An open clamp slips over a 12 mm rail from below, and this piece keeps it there. From the rail's axis: the clamp's two jaws stand 12.1 mm apart, rise to 13.5 mm and are 8 mm long along the rail. They are 2.95 mm thick and bend from the clamp's stem, about 6 mm below the axis. An M3 bolt runs across through 3.2 mm holes, 9.5 mm above the axis.

The load hangs from the clamp, so it pulls the bolt down toward the rail: up to 25 N at rest, 75 N in a hard landing. The same bolt must squeeze the jaws onto the rail, and nothing may stop them short of that. The piece is dropped in from above by hand, in the field, and should not fall out of line before the bolt goes in. Eight to an aircraft, 200 a year.

Here the bolt has two tasks: it hangs the load on the rail and it closes the jaws. A small saddle between the jaws serves both. It is 11.3 mm wide, so the jaws can close by 0.8 mm before they touch it. They need 0.1 mm at the rail's axis, but they bend from below it and move about seven times as far at their tips, where they meet the cap first, which makes 0.7 mm there and leaves 0.1 mm for the squeeze. A cap of 11.7 mm would stop them at 0.4 mm, about 0.3 mm short, and the bolt would then squeeze the cap instead of the rail.

Its underside is hollowed to the rail's 6 mm radius and reaches down to 3.5 mm above the axis, so it sits astride the rail and finds its own place. Between the 3.2 mm bolt hole and the rail 1.9 mm of metal remains, in compression, which is ample for 75 N.

The top is flush with the jaws at 13.5 mm, and the length matches their 8 mm. The outline is milled as one profile in 6061-T6 and drilled in a jig.

The model, in OpenSCAD:

```openscad
// Clamp cap.

$fn = 96;

RAIL_D = 12;
RAIL_CLAMP_T = 8;
RAIL_PLAY = 0.1;
RAIL_RING = 18;
RAIL_SEAT = RAIL_D + RAIL_PLAY;
// open clamps of the fuel cell and the gimbal; what their bolt can close at the jaws' tips
JAW_H = 13.5;
JAW_BOLT_Z = 9.5;
JAW_CAP_FROM = 3.5;
JAW_CLOSE = 0.8;
JAW_BOLT_D = 3.2;

module profile() {
    width = RAIL_SEAT - JAW_CLOSE;
    difference() {
        translate([-width / 2, JAW_CAP_FROM])
            square([width, JAW_H - JAW_CAP_FROM]);
        circle(d = RAIL_D);
    }
}

difference() {
    rotate([90, 0, 0])
        linear_extrude(RAIL_CLAMP_T, center = true)
            profile();
    translate([0, 0, JAW_BOLT_Z])
        rotate([0, 90, 0])
            cylinder(d = JAW_BOLT_D, h = RAIL_RING, center = true);
}
```
